Seal between a servo motor's top flat and the foot of its connector elbow. Datum: the centre of the foot.

- Foot: 51 mm square. At each corner a metal land, which begins 12 mm from the corner along both edges, rests on the motor and holds the rest of the foot 0.8 mm above it.
- The screws, at x, y ±21.5, pass through the lands.
- Inside the seal lie a 24 mm lead hole centred at x 6, and an earth screw at x -12 with a 9 mm washer.
- The elbow's passage is 37 by 38 mm at the foot, with 7 mm cut off its corners.
- Coolant jets (IP65) outside, and 105 C for years.
- 6,000 a year.

Years at 105 C with coolant outside call for fluororubber. The gasket is flat and is cut from 1 mm sheet on a steel-rule die. The lands fix the gap at 0.8 mm, so the rubber is squeezed by 20%, however hard the screws are pulled. That holds for a full 1 mm: common sheet may be 0.2 mm thinner, and would then not be squeezed at all. Order it to 1 ±0.1 mm, which gives a squeeze of 11 to 27%.

The outline follows the 51 mm foot, with its corners cut off 12.6 mm along each edge. That clears the lands by 0.4 mm. Squeezed, the rubber spreads by about 0.6 mm there, but it bulges at half its height, against the sides of the lands, so no rubber gets under the metal contact. It also leaves the screws outside the seal, and the gasket needs no screw holes that could leak.

The window is 37 mm square, with 5 mm cut off its corners. As cut, it clears the lead hole, whose edge is at x 18, by 0.5 mm, and leaves the earth washer free. Squeezed, the rubber spreads by about 0.9 mm and reaches just over the hole's edge; that does no harm, since 7.5 mm of metal lies outside it. The rubber is 7 mm wide along the sides and 4.5 mm across the corners.

The model, in build123d:

```python
"""Base gasket. The origin is the centre of its underside, which lies on the motor; the foot is above."""

from build123d import *

GASKET_T = 1
BASE = 51
FOOT_CUT = 12
LAND_GAP = 0.6


def outline(points, plane=Plane.XY):
    """A closed sketch through (x, y) or (x, y, corner radius)."""
    area = sum(a[0] * b[1] - a[1] * b[0] for a, b in zip(points, points[1:] + points[:1]))
    with BuildSketch(plane) as sketch:
        Polygon(*[p[:2] for p in (points if area > 0 else points[::-1])], align=None)
        for radius in sorted({p[2] for p in points if len(p) > 2}):
            spots = [Vector(p[:2]) for p in points if p[2:] == (radius,)]
            fillet([v for v in sketch.vertices() if any((Vector(v) - s).length < 0.001 for s in spots)], radius)
    return sketch.sketch


def eight_sides(length, width, face, facet, radius):
    """Corners of a rectangle whose ends narrow to face over the length facet."""
    x, y = length / 2, width / 2
    half = [(x, -face / 2), (x, face / 2), (x - facet, y), (facet - x, y)]
    return [(s * u, s * v, radius) for s in (1, -1) for u, v in half]


def cut_square(size, cut, radius):
    """Corners of a square whose own corners are cut off."""
    return eight_sides(size, size, size - 2 * cut, cut, radius)


BASE_GASKET = (cut_square(BASE, FOOT_CUT + LAND_GAP, 2), cut_square(37, 5, 2), [], 0, GASKET_T)


def make_gasket(edge, window, holes, hole_d, thickness):
    with BuildPart() as gasket:
        extrude(outline(edge), thickness)
        if isinstance(window, list):
            extrude(outline(window), thickness, mode=Mode.SUBTRACT)
        else:
            Hole(window / 2)
        if holes:
            with Locations(holes):
                Hole(hole_d / 2)
    return gasket.part


result = make_gasket(*BASE_GASKET)
```
